Each corner of a heavy cabinet stands on a screw foot under the end of a folded 3 mm steel sill. This part passes the foot's load into the sill. Datum: the foot's upright axis and the sill's lower edge.

- The foot's M12 weld nut comes from below: barrel 15 diameter and 9 high, flange 22 diameter and 3 thick under the part.
- The sill's front wall has its inner face 9.5 in front of the axis.
- The sill's underside is 33 up over the foot. Behind a riser, whose inner face is 12.5 behind the axis, it is 46 up. The bends there are rounded.
- The sill ends 17 outboard of the axis; nothing may pass it. A side beam starts 51.5 behind the axis.
- The stem and a key from above need a free way along the axis.
- Load: 8 kN upward. Indoors, painted with the frame.
- 120,000 a year.

The load should go up in compression, with no weld hanging on it. So the part is a U of 3 mm S355 that sits on the nut's flange and carries the sill on its two walls.

It is 34 wide, flush with the sill's end. The walls' inner faces are 28 apart, only 3 mm outside the flange's edge, so the base hardly bends, and the stem and key pass between them. It is 61 long, from the sill's front wall to the side beam. Averaged over both walls, 8000 / (2 × 3 × 61) = 22 MPa; the front end, over the foot, takes more.

The walls are 33 high in front and 46 behind. The step lies 16.5 behind the axis, 4 mm past the riser's face, to clear the sill's bends, and its corners have 3 mm radii. The nut's barrel stands in a slot 15.2 wide, open to the front. A round hole would leave only 9.5 − 7.6 = 1.9 mm of metal to the front edge, less than the sheet's 3 mm, and piercing would bulge or tear that strip. The flange bears on the base beside and behind the barrel, and the welding fixture holds the barrel against the slot's round end.

At this volume a progressive die blanks, pierces and folds it. It is then welded in and coated with the frame.

The part in FreeCAD (millimetres):

```python
"""Foot bracket. Closes the sill's end and stands on the flange of the foot's nut.

The foot's axis is at x = 0, y = -9.5 and the sill's lower edge at z = 36; y runs to the rear.
"""

import FreeCAD as App
import Part
from FreeCAD import Vector

BASE_Z, STEP_Z, DECK_Z, STEP_D = 36, 72, 85, 22
SILL_T = 3
POST_D = 42
FOOT_Y = -9.5
BRACKET_T, BRACKET_W, FOOT_NUT_D = 3, 34, 15

x, top, front = BRACKET_W / 2, DECK_Z - SILL_T, SILL_T - STEP_D
step_y, step_z = 2 * SILL_T + 1, STEP_Z - SILL_T
slot_r = (FOOT_NUT_D + 0.2) / 2


def bottom_edges(shape, z):
    """Edges along y at height z."""
    return [
        e for e in shape.Edges
        if e.BoundBox.YLength > 1 and abs(e.CenterOfMass.z - z) < 0.01
    ]


# Inside of the folded strip
channel = Part.makeBox(
    BRACKET_W - 2 * BRACKET_T,
    POST_D - front,
    top - BASE_Z,
    Vector(BRACKET_T - x, front, BASE_Z + BRACKET_T),
)
channel = channel.makeFillet(BRACKET_T, bottom_edges(channel, BASE_Z + BRACKET_T))

# Slot for the nut's barrel, open to the front: a hole would leave too thin a strip there
slot_arc = Part.Arc(
    Vector(-slot_r, FOOT_Y, BASE_Z),
    Vector(0, FOOT_Y + slot_r, BASE_Z),
    Vector(slot_r, FOOT_Y, BASE_Z),
).toShape()
slot_sides = Part.makePolygon([
    Vector(slot_r, FOOT_Y, BASE_Z),
    Vector(slot_r, front, BASE_Z),
    Vector(-slot_r, front, BASE_Z),
    Vector(-slot_r, FOOT_Y, BASE_Z),
])
foot_slot = Part.Face(Part.Wire([slot_arc] + slot_sides.Edges)).extrude(Vector(0, 0, BRACKET_T))

# Stepped side outline, rounded at the top and folded along the bottom
outline = Part.makePolygon([
    Vector(-x, front, BASE_Z),
    Vector(-x, POST_D, BASE_Z),
    Vector(-x, POST_D, top),
    Vector(-x, step_y, top),
    Vector(-x, step_y, step_z),
    Vector(-x, front, step_z),
    Vector(-x, front, BASE_Z),
])
bracket = Part.Face(outline).extrude(Vector(BRACKET_W, 0, 0))
bracket = bracket.makeFillet(3, [
    e for e in bracket.Edges
    if e.BoundBox.XLength > 1 and e.CenterOfMass.z > BASE_Z + 1
])
bracket = bracket.makeFillet(2 * BRACKET_T, bottom_edges(bracket, BASE_Z))
bracket = bracket.cut(channel).cut(foot_slot)

result = bracket
Part.show(result)
```
